Turntable plate, 20 a year. Datum: slew axis, x forward, in mm.

Below:
- Slewing ring: sixteen M12 on 245, first at 11.25°, spigot 220 x 5 high.
- Gear guard: M5 at radius 199, at 35, 90, 155, 205, 270 and 325°; its flange passes under the gearbox screws.

On top:
- Gearbox at x 220: pilot 90, M10 threads on a 92 square. Its pinion meshes with the ring.
- Column foot, x -366 to -76, y ±125: M10 screws at x -343, -228, -113, y ±108. It brings up to 1.7 kN m forward.

Passing through:
- A round-ended cover, 124 along x, 168 across, at x -271.
- Cables in the middle, 200.
- A 16 grommet at (-290, 142).
- M30 hoist rings at (±180, ±180).

A fixed wall stands 398 behind the axis.

I use 20 mm 6061 plate, 750 across, which passes the wall by 23 mm. The weakest section crosses the cover's slot: about 330 mm of width remains, so 1.7 x 10⁶ / (330 x 20² / 6) = 77 MPa, even if the column's foot took no share.

The outline and openings are laser-cut. The ring's 220 recess, 5.5 deep, and the gearbox's 90 bore are machined in one set-up, because their distance sets the gears' centres.

The column's foot covers some of the ring's screws, so their heads sink 12.5 mm from above, leaving 7.5 mm under them. The guard's flange covers the gearbox screws, so those sink 10.5 mm from below. The column's M10 screws thread straight into the plate, with two diameters of depth. The cover gets 2 mm of clearance all round.

The part in FreeCAD (millimetres):

```python
"""Disc."""

import math
import FreeCAD as App
import Part
from FreeCAD import Vector

PITCH = {3: 0.5, 4: 0.7, 5: 0.8, 6: 1, 8: 1.25, 10: 1.5, 12: 1.75, 16: 2}  # ISO 261 coarse
CLEAR = {3: 3.4, 4: 4.5, 5: 5.5, 6: 6.6, 8: 9, 10: 11, 12: 13.5, 16: 17.5, 30: 33}  # ISO 273 medium
COUNTERBORE = {3: 6.5, 4: 8, 5: 10, 6: 11, 8: 15, 10: 18, 12: 20}
DRILL_POINT = 0.18  # height of a 140 degree point, in diameters
UP = Vector(0, 0, 1)
DOWN = Vector(0, 0, -1)


def polar(radius, angle, z=0):
    a = math.radians(angle)
    return Vector(radius * math.cos(a), radius * math.sin(a), z)


def circle_of(pcd, count, z=0, start=0):
    return [polar(pcd / 2, start + 360 * k / count, z) for k in range(count)]


def grid(xs, ys, z=0):
    return [Vector(x, y, z) for x in xs for y in ys]


def pair(half):
    return (-half, half)


def plain_hole(diameter, depth, at, way):
    return Part.makeCylinder(diameter / 2, depth, at, way)


def tapped_hole(m, depth, at, way):
    """A blind thread, with its core drilled three pitches deeper."""
    core, floor = m - PITCH[m], depth + 3 * PITCH[m]
    thread = Part.makeCylinder(m / 2, depth, at, way)
    drilled = Part.makeCylinder(core / 2, floor - depth, at + way * depth, way)
    point = Part.makeCone(core / 2, 0, DRILL_POINT * core, at + way * floor, way)
    return thread.fuse(drilled).fuse(point)


def counterbored_hole(m, sunk, depth, at, way):
    head = Part.makeCylinder(COUNTERBORE[m] / 2, sunk, at, way)
    shank = Part.makeCylinder(CLEAR[m] / 2, depth - sunk, at + way * sunk, way)
    return head.fuse(shank)


def slot(length, width, height, at):
    """A slot along y, centred on the given point."""
    r, y = width / 2, (length - width) / 2
    a, b = at + Vector(r, -y, 0), at + Vector(r, y, 0)
    c, d = at + Vector(-r, y, 0), at + Vector(-r, -y, 0)
    outline = Part.Wire([
        Part.LineSegment(a, b).toShape(),
        Part.Arc(b, at + Vector(0, y + r, 0), c).toShape(),
        Part.LineSegment(c, d).toShape(),
        Part.Arc(d, at + Vector(0, -y - r, 0), a).toShape(),
    ])
    return Part.Face(outline).extrude(Vector(0, 0, height))


DISC_D = 750
DISC_T = 20
SLEW_MODULE = 4
RING_TEETH = 90
PINION_TEETH = 20
PINION_X = SLEW_MODULE * (RING_TEETH + PINION_TEETH) / 2
INNER_PCD = 245
RING_SCREWS = 16
RING_SPIGOT, RING_SPIGOT_H = 220, 5  # centres the inner ring in the disc, and so sets the gears' centres
GUARD_R = 190
GUARD_SCREWS = [polar(GUARD_R + 9, a) for a in (35, 90, 155, 205, 270, 325)]
GEARBOX_PILOT = 90
GEARBOX_SCREWS = grid(pair(46), pair(46))
LIFTING_BOLTS = grid(pair(180), pair(180))
COLUMN_X = -271
FOOT_BOLTS = grid((-343, -228, -113), pair(108))
DISC_BORE = 200
BELT_COVER = (168, 124)
LEAD_HOLE, BRAKE_LEAD = 16, Vector(-290, 142, 0)


def ring_places(pcd, z):
    return circle_of(pcd, RING_SCREWS, z, 180 / RING_SCREWS)


def make_disc():
    disc = Part.makeCylinder(DISC_D / 2, DISC_T)
    disc = disc.cut([counterbored_hole(12, 12.5, DISC_T, at, DOWN) for at in ring_places(INNER_PCD, DISC_T)])
    disc = disc.cut([counterbored_hole(10, 10.5, DISC_T, Vector(PINION_X, 0, 0) + at, UP) for at in GEARBOX_SCREWS])
    disc = disc.cut([tapped_hole(5, 10, at, UP) for at in GUARD_SCREWS])
    disc = disc.cut(Part.makeCylinder(RING_SPIGOT / 2, RING_SPIGOT_H + 0.5))
    for places, diameter in (
        (LIFTING_BOLTS, CLEAR[30]),
        (FOOT_BOLTS, 10),
        ([Vector(PINION_X, 0, 0)], GEARBOX_PILOT),
        ([Vector(0, 0, 0)], DISC_BORE),
        ([BRAKE_LEAD], LEAD_HOLE),
    ):
        disc = disc.cut([plain_hole(diameter, DISC_T, at, UP) for at in places])
    disc = disc.cut(slot(BELT_COVER[0] + 4, BELT_COVER[1] + 4, DISC_T, Vector(COLUMN_X, 0, 0)))
    return disc.removeSplitter()


result = make_disc()
Part.show(result)
```
